The hot head of a bench furnace stands on a single post above a plastic base. The post also hides the wiring.
- Datum: centre of a level flange's top face. The post's axis leans 15° from the vertical.
- The head is a Ø60 drum, its axis square to the post and 77 mm up the post's axis. Nothing of the post may press on the drum.
- A curved 2.5 mm plate under the drum receives the post in a Ø19.25 hole.
- Flange screws with Ø5.5 heads stand 13.5 mm either side of the datum, across the lean.
- Wiring passes inside, through grommets with Ø11 rims at both ends.
- The drum is at 110 °C and the flange at 45 °C; at most 2 W may flow down.
- Bending moment 2.8 N·m.
- Wiped with water and ethanol. 3,000 a year.

Little heat may come down, so the post is a thin tube of stainless steel 304, which conducts poorly, resists the wiping and welds to its neighbours. Stock of Ø19 × 1 fits the plate's hole and leaves a Ø17 bore round the Ø11 grommets.

Heat flow is 15 × 57×10⁻⁶ × 65 / 0.047 = 1.2 W. A 2 mm wall would pass 2.2 W, over the limit. Strength does not ask for it either: 2,800 N·mm / 242 mm³ = 12 MPa.

Two saw cuts make the part. The foot is mitred at 15° to sit flat on the flange. The top is square, 46.6 mm up the axis, so it enters the curved plate but ends 0.4 mm short of the drum. The screw heads clear the tube by 1.25 mm.

The model, in build123d:

```python
"""Stem, drawn upright: the origin is the datum, z runs up the post's axis, and the flange's face is tilted 15 degrees."""

from build123d import *

TILT = 15
RISE = 77
STEM_D = 19
STEM_WALL = 1  # thin, so that the flange stays near 45 C in a 22 C room
GUARD_D = 60


def turned(*profile):
    """A round piece about z, from its (radius, z) outline."""
    with BuildPart() as p:
        with BuildSketch(Plane.XZ):
            with BuildLine():
                Polyline(*profile, close=True)
            make_face()
        revolve(axis=Axis.Z)
    return p.part


def ring(outer, inner, z0, z1):
    return turned((inner / 2, z0), (outer / 2, z0), (outer / 2, z1), (inner / 2, z1))


STEM_L = RISE - GUARD_D / 2 - 0.4

with BuildPart() as p:
    add(ring(STEM_D, STEM_D - 2 * STEM_WALL, -STEM_D, STEM_L))
    split(bisect_by=Plane(Rot(0, TILT, 0)), keep=Keep.TOP)

result = p.part
```
